Upper suspension arm, front axle of a 1.5 kg off-road model truck. One goes on each side, the right side being the mirror image of the left: 40,000 a year in all.

Work from the hinge axis, with x forward along it and y outward. The hinge is a 2.6 mm steel screw between two lugs, whose inner faces are at x = −9.2 and 17.2 mm. The steering knuckle carries a 5 mm ball at x = −3.2, y = 70.9 mm. Its stud leans back 10° from the arm's normal, and the arm swings through about 30°. The shock's spring, 14.6 mm across, passes in front with its axis at x = 21 mm where y is 27 mm; leave it 3 mm.

A hard landing with the wheel sliding sideways pushes 72 N along the arm. Stones hit it, it gets wet, and the owner should be able to take it off the ball and push it back.

Plain nylon suits an arm that is hit by stones and has to snap over a ball: it bends where a filled grade would crack. The load is small. The neck behind the ball is 6.4 x 3.2 mm, so 72 N gives 3.5 MPa.

The arm is the same above and below its middle plane, and the ball's seat opens both ways. Turned over, it fits the other side, so one mould makes both hands. The mould parts along that plane and a side pin cores the 2.8 mm hinge bore.

The hinge is 26 mm long, which leaves 0.2 mm at each lug and resists twisting when the wheel is knocked back. From there two rails, 4 mm thick, run together toward the ball, and the front one slopes back to clear the spring. Windows between them save material and keep the sections even, and a thicker crossbar ties the rails near the middle. The seat's lip overlaps the ball by 0.19 mm all round.

The model, in CadQuery:

```python
"""Front upper arm."""

from math import hypot, sqrt
import cadquery as cq

SHAFT_Z = 53  # height of the centre shaft and both differentials
DRAFT = 1
TYRE_D = 104
HINGE_Y = 18
EYE_D = 6.6
HINGE_BORE = 2.8
BALL_D = 5
SOCKET_D, SOCKET_LIP = 8.4, 0.19
CASTER = 24
KINGPIN_HALF = 17
KICK = 14
HUB_Y = 88.5
UPPER_Z = 23
UPPER_SPAN = (-9, 17)


def outline(*corners):
    """A sketch through corners (x, y) or (x, y, radius)."""
    points = [c[:2] for c in corners]
    sketch = cq.Sketch().polygon(points + points[:1])
    for x, y, *r in corners:
        if r:
            sketch.reset().vertices(cq.selectors.NearestToPointSelector((x, y, 0))).fillet(r[0])
    return sketch.reset()


def slab(sketch, half, draft=DRAFT):
    """Drafted both ways from a parting plane."""
    upper = cq.Workplane("XY").placeSketch(sketch).extrude(half, taper=draft)
    return upper.union(upper.mirror("XY"))


def window(sketch, half):
    """An opening that widens both ways from a parting plane."""
    return slab(sketch, half, -DRAFT)


def rod_x(d, x0, x1):
    """A round boss or hole along the x axis."""
    return cq.Workplane("YZ", origin=(x0, 0, 0)).circle(d / 2).extrude(x1 - x0)


def socket(flare=1.2):
    """The seat that snaps over a ball stud from either side."""
    seat, r = BALL_D / 2 + 0.05, BALL_D / 2 - SOCKET_LIP
    z = sqrt(seat**2 - r**2)
    return (
        cq.Workplane("XZ")
        .moveTo(0, -z - flare)
        .lineTo(r + flare, -z - flare)
        .lineTo(r, -z)
        .threePointArc((seat, 0), (r, z))
        .lineTo(r + flare, z + flare)
        .lineTo(0, z + flare)
        .close()
        .revolve(360, (0, 0, 0), (0, 1, 0))
    )


def arm_layout():
    """The arm's reach and how far its outer joint stands along the hinge."""
    hub = (
        cq.Location((0, 0, 0), (0, 1, 0), KICK)
        * cq.Location((0, HUB_Y, TYRE_D / 2 - SHAFT_Z))
        * cq.Location((0, 0, 0), (0, 1, 0), -CASTER)
    )
    x, y, z = (hub * cq.Location((0, 0, KINGPIN_HALF))).toTuple()[0]
    return hypot(y - HINGE_Y, z - UPPER_Z), x


reach, tip = arm_layout()
a, b = UPPER_SPAN
plan = [(a + 0.3, 1), (b - 0.3, 1), (b - 0.3, 5, 3), (12, 13, 10), (tip + 4.4, reach - 8), (tip - 4.8, reach - 8), (a - 1.2, 20 * 2, 20), (a - 1.7, 9, 5), (a + 0.3, 4.5, 3)]
plan[6] = (a - 1.2, 20, 40)

neck = outline((tip - 3.2, reach - 9), (tip + 3.2, reach - 9), (tip + 3.2, reach - 2), (tip - 3.2, reach - 2))
rib = outline((-4, 25.9), (3.4, 25.9), (5, 28), (2.8, 30.1), (-4, 30.1), (-5.8, 28))
eye = cq.Sketch().push([(tip, reach)]).circle(SOCKET_D / 2).reset()

arm = (
    slab(outline(*plan), 2)
    .union(slab(neck, 1.6))
    .cut(window(outline((-4.7, 10, 1), (6.6, 10, 1), (3.9, 25.5, 1), (-4.4, 25.5, 1)), 3))
    .cut(window(outline((-4.3, 30.5, 1), (3, 30.5, 1), (-2.2, 59, 0.6), (-3.9, 59, 0.6)), 3))
    .union(slab(rib, 2.8, draft=15))
)

# The inner hinge, on the x axis
arm = arm.union(rod_x(EYE_D, a, b)).cut(rod_x(HINGE_BORE, a - 1, b + 1))

# The ball eye
arm = arm.union(slab(eye, 1.7)).cut(socket().translate((tip, reach, 0)))

result = arm
```
